Needed: 50,000 lead screws a year for a hand-tightened mini vise. The screw turns in a fixed nut and moves a jaw both ways. Measure from the hard thrust disc in the jaw, against which the screw's end turns.

- Nut: M10 x 1.5. It lies from 67 to 80 mm with the vise shut, and from 12 to 25 mm with it open.
- Jaw bore: 8 mm wide, from the disc to 11.5 mm.
- Pulling pin: 3.5 mm across, centred at 5.5 mm, its end 2.9 mm from the screw axis. It must carry no load in clamping and catch within about 0.5 mm on opening.
- The jaw can tilt about 1 degree.
- A plastic knob is moulded over the far end, its hub face at 84 mm and its hub 17 mm across. The mould needs a smooth surface to close on.
- Loads: 3 N m from the knob, 2,200 N of thrust.
- Dust, grease and damp hands.

The nut's two positions ask for thread from about 12 to 80 mm. I run it to 81 mm, with a short lead-in where the tip leaves the jaw.

Cold-heading steel C10C suits the volume. The head and collar are formed from wire, the thread is rolled on a 9 mm blank, and only the tip is turned. Zinc plating follows.

The tip is 7.4 mm across with a 20 mm crown. When the jaw tilts 1 degree, the thrust moves only about 0.35 mm off the axis. A groove 5 mm wide leaves a 5 mm neck, 0.4 mm clear of the pin. The pin has 0.5 mm of play for pulling and 1 mm in clamping. Thrust alone puts 2,200 / 19.6 = 112 MPa on the neck.

At the knob end, a hexagon 12 mm across flats and 7 mm high carries the torque. It is wider than the 11 mm collar below it, so it also holds the plastic axially. The collar starts 0.75 mm outside the hub, where the mould closes on it.

CAD program (CadQuery, mm):

```python
"""Lead screw."""

from math import sqrt
import cadquery as cq

JAW_L = 18
BORE_D = 8
BORE_FLOOR = 5
DISC_T = 1.5
DOG_D = 3.5
SET_AT = 12
SCREW_D, PITCH, THREAD_END = 10, 1.5, 81  # ISO 261 M10, rolled
TIP_AT = BORE_FLOOR + DISC_T
TIP_D, TIP_L, TIP_CHAMFER = BORE_D - 0.6, JAW_L - TIP_AT, 0.4
CROWN_R, CROWN_D = 20, TIP_D - 2 * TIP_CHAMFER  # keeps the thrust on the axis when the jaw tips
CROWN_H = CROWN_R - sqrt(CROWN_R ** 2 - CROWN_D ** 2 / 4)
THREAD_LEAD = (SCREW_D - TIP_D) / 2
GROOVE_D, GROOVE_W, END_PLAY = 5, 5, 0.5
GROOVE_AT = SET_AT - TIP_AT - END_PLAY + (GROOVE_W - DOG_D) / 2
SHANK_D, HEAD_AT, HEAD_AF, HEAD_H = 9, 90, 12, 7
COLLAR_D, COLLAR_AT = 11, THREAD_END + 1.5 * PITCH  # the knob's mould seals on its face and rim

tip, crest, shank, collar = TIP_D / 2, SCREW_D / 2, SHANK_D / 2, COLLAR_D / 2
groove = GROOVE_D / 2
crown_mid = (CROWN_D / 4, CROWN_R - sqrt(CROWN_R ** 2 - CROWN_D ** 2 / 16))

screw = (
    cq.Workplane("XZ")
    .moveTo(0, 0)
    .threePointArc(crown_mid, (CROWN_D / 2, CROWN_H))
    .lineTo(tip, CROWN_H + TIP_CHAMFER)
    .lineTo(tip, GROOVE_AT - GROOVE_W / 2)
    .lineTo(groove, GROOVE_AT - GROOVE_W / 2)
    .lineTo(groove, GROOVE_AT + GROOVE_W / 2)
    .lineTo(tip, GROOVE_AT + GROOVE_W / 2)
    .lineTo(tip, TIP_L)
    .lineTo(crest, TIP_L + THREAD_LEAD)
    .lineTo(crest, THREAD_END)
    .lineTo(shank, THREAD_END)
    .lineTo(shank, COLLAR_AT)
    .lineTo(collar, COLLAR_AT)
    .lineTo(collar, HEAD_AT)
    .lineTo(0, HEAD_AT)
    .close()
    .revolve(360, (0, 0, 0), (0, 1, 0))
)

# The hexagon head keys the knob
head = (
    cq.Workplane("XY")
    .workplane(offset=HEAD_AT)
    .polygon(6, 2 * HEAD_AF / sqrt(3))
    .extrude(HEAD_H)
)

result = screw.union(head)
```
